A junction box on a robot's turret has a flat steel cover that comes off for wiring. Something has to keep cardboard dust and splashes out between the two.

From the cover's lower left corner, in mm:
- Cover outline: (0, 0), (174, 0), (233, 52), (233, 108), (180, 133), (0, 133), corners rounded to 4.
- M5 screws at (9, 9), (169, 9), (224, 57), (224, 101), (175, 124), (9, 124).
- The box's rim is 7 mm wide, with 17 mm round bosses at the screws.
- The screwed-up joint leaves a gap of 1.3 mm. No stop sets it: rim and bosses are flush and the cover is flat. Medium thread locker holds the screws where they are left.
- The cover is 3 mm steel and must not bow between screws.
- It must go back on by hand after wiring. 300 a year.

The longest gap between screws is 166 mm, and the cover is only 3 mm thick, so a firm rubber would bow it. Soft closed-cell foam seals at low pressure. I take 2 mm sheet: squeezed to 1.3 mm it gives up 35%, which takes in small errors of flatness.

Screws driven tight would crush the foam at the bosses and bow the cover. So each is turned until its head just touches the cover, with the foam still free, and then, in two rounds, seven eighths of a turn more. At the M5 thread's pitch of 0.8 mm that is the 0.7 mm of squeeze. Fresh thread locker goes on each time the cover does.

The gasket is a single closed frame with the cover's own outline, so it can be lined up by eye. Its band is 17 mm wide. That covers the 7 mm rim with room for misplacement, and keeps over 5 mm of foam between each 5.5 mm screw hole and the window. The window's corners are rounded to 5 mm so that the foam does not tear from them when it is handled.

Laser cutting suits 300 a year, since it needs no cutting die.

CAD program (build123d, mm):

```python
"""Cover gasket. The cover's lower left corner, from which the brief measures, lies at (-107, 184)."""

from collections import namedtuple
from build123d import *

CLEAR = {3: 3.4, 4: 4.5, 5: 5.5, 6: 6.6, 8: 9, 10: 11, 12: 13.5, 14: 15.5}
GASKET_T = 2


def outline(points, radius=0):
    """A face from corners (x, y) or (x, y, own radius); a point in a list of its own is the middle of an arc."""
    stops = [p for p in points if not isinstance(p, list)]
    with BuildSketch(mode=Mode.PRIVATE) as sketch:
        with BuildLine():
            for k, p in enumerate(points):
                if not isinstance(p, list):
                    q, r = points[(k + 1) % len(points)], points[(k + 2) % len(points)]
                    ThreePointArc(p[:2], q[0], r[:2]) if isinstance(q, list) else Line(p[:2], q[:2])
        make_face()
        for p in stops:
            if r := p[2] if len(p) > 2 else radius:
                fillet(sketch.vertices().sort_by_distance((*p[:2], 0))[0], r)
    face = sketch.sketch.face()
    return face if face.normal_at().Z > 0 else -face


JUNCTION = [(-107, 184), (67, 184), (126, 236), (126, 292), (73, 317), (-107, 317)]
COVER_T = 3
COVER_SCREWS = [(-98, 193), (62, 193), (117, 241), (117, 285), (68, 308), (-98, 308)]
VENT_AT = (-46, 282)
Blank = namedtuple("Blank", "face holes thickness tapped", defaults=((),))


def framed(outside, window):
    return Face(outside.outer_wire(), [window.outer_wire()])


COVER_HOLES = [(*p, CLEAR[5]) for p in COVER_SCREWS]
TURRET_COVER = Blank(outline(JUNCTION, 4), [*COVER_HOLES, (*VENT_AT, CLEAR[8])], COVER_T)
COVER_GASKET = Blank(framed(TURRET_COVER.face, Face(outline(JUNCTION, 22).outer_wire().offset_2d(-17))), COVER_HOLES, GASKET_T)
blank = COVER_GASKET

with BuildPart() as part:
    with BuildSketch():
        add(blank.face)
        for x, y, d, *_ in (*blank.holes, *blank.tapped):
            with Locations((x, y)):
                Circle(d / 2, mode=Mode.SUBTRACT)
    extrude(amount=blank.thickness)

result = part.part
```
